A clear liquid vessel rides on a motor-driven carriage while a camera films drops in it from the front. This part carries the vessel and keeps it from sliding. Two a year.

Datum: the middle of the carriage's top face.
- Carriage: 44 mm along the travel, 48 mm across. Four M3 threads, 7 mm deep, on 20 mm along x 18 mm across.
- Vessel: 86 mm along, 50 mm across, with sharp outer corners and a floor 3 mm thick. It is lifted out by hand for washing.
- The camera's axis goes down to 15.5 mm above the carriage, and the needle's tip down to 18.6 mm. The upper face of the vessel's floor must lie between them.
- The lens comes up to 30 mm in front of the middle.
- The camera must see along the vessel's floor.
- Vessel and liquid: 0.4 kg. Water spills.

The height is settled first. With a 3 mm vessel floor, the seat must lie between 12.5 and 15.6 mm above the carriage. At 14 mm the floor's surface is at 17 mm, within reach of both camera and needle.

A nest 1.5 mm deep locates the vessel with 0.3 mm play all round. Its rim ends 1.5 mm below the floor's surface, so the line of sight passes over it. A milling cutter leaves round corners and the vessel's are sharp, so each corner gets a 5 mm relief.

The plate reaches 4 mm past the 86 x 50 mm vessel all round, which makes it 94 x 58 mm. Its front edge is then at 29 mm, 1 mm short of the lens.

The four M3 heads sink 3.5 mm, below the vessel. M3 x 16 screws enter the carriage by 5.5 mm.

It is milled from 6061 and anodised against spills. The 4 N load asks nothing of 14 mm.

The model, in build123d:

```python
"""Platform."""

from collections import namedtuple
from build123d import *

DOWN = (0, 0, -1)
STANDING = (Align.CENTER, Align.CENTER, Align.MIN)
LEAD_IN = 0.4
PITCH = {1.6: 0.35, 2: 0.4, 2.5: 0.45, 3: 0.5, 6: 1}
CLEARANCE = {1.6: 2, 2: 2.4, 2.5: 2.9, 3: 3.4, 6: 6.6}
COUNTERBORE = {2: 4.2, 2.5: 5, 3: 6, 6: 11}
Holes = namedtuple("Holes", "name kind at way d depth blind sink_d sink", defaults=(False, 0, 0))


def clear(name, at, way, size, depth, sink=0):
    return Holes(name, "plain", at, way, CLEARANCE[size], depth, False, COUNTERBORE[size] if sink else 0, sink)


def grid(xs, ys, zs):
    return [(x, y, z) for x in xs for y in ys for z in zs]


def pair(size, middle=0):
    return (middle - size / 2, middle + size / 2)


CARRIAGE_PATTERN = (20, 18)
CUVETTE_L = 86
CUVETTE_W = 50
PLATFORM_T, PLATFORM_RIM, PLATFORM_RIM_H, PLATFORM_PLAY, PLATFORM_R = 14, 4, 1.5, 0.3, 3
NEST = (CUVETTE_L + 2 * PLATFORM_PLAY, CUVETTE_W + 2 * PLATFORM_PLAY, 2.5)
PLATFORM_RELIEFS = Holes("Corner reliefs", "flat", grid(pair(NEST[0] - 1), pair(NEST[1] - 1), [PLATFORM_T + PLATFORM_RIM_H]), DOWN, 5, PLATFORM_RIM_H, True)
PLATFORM_SCREWS = clear("Screw holes", grid(pair(CARRIAGE_PATTERN[0]), pair(CARRIAGE_PATTERN[1]), [PLATFORM_T]), DOWN, 3, PLATFORM_T, 3.5)


def drill(*groups):
    """Cuts groups of holes into the part being built. A blind thread's core runs on for two pitches."""
    for holes in groups:
        with Locations(*[Plane(at, z_dir=holes.way) for at in holes.at]):
            Cylinder(holes.d / 2, holes.depth, align=STANDING, mode=Mode.SUBTRACT)
            if holes.kind == "tapped" and holes.blind:
                Cylinder((holes.d - PITCH[holes.d]) / 2, holes.depth + 2 * PITCH[holes.d], align=STANDING, mode=Mode.SUBTRACT)
            if holes.sink:
                Cylinder(holes.sink_d / 2, holes.sink, align=STANDING, mode=Mode.SUBTRACT)
            if holes.kind == "bored":
                Cone(holes.d / 2 + LEAD_IN, holes.d / 2, LEAD_IN, align=STANDING, mode=Mode.SUBTRACT)


with BuildPart() as platform:
    with BuildSketch():
        RectangleRounded(CUVETTE_L + 2 * PLATFORM_RIM, CUVETTE_W + 2 * PLATFORM_RIM, PLATFORM_R)
    extrude(amount=PLATFORM_T + PLATFORM_RIM_H)
    with BuildSketch(Plane.XY.offset(PLATFORM_T)):
        RectangleRounded(*NEST)
    extrude(amount=PLATFORM_RIM_H, mode=Mode.SUBTRACT)
    drill(PLATFORM_RELIEFS, PLATFORM_SCREWS)

result = platform.part
```
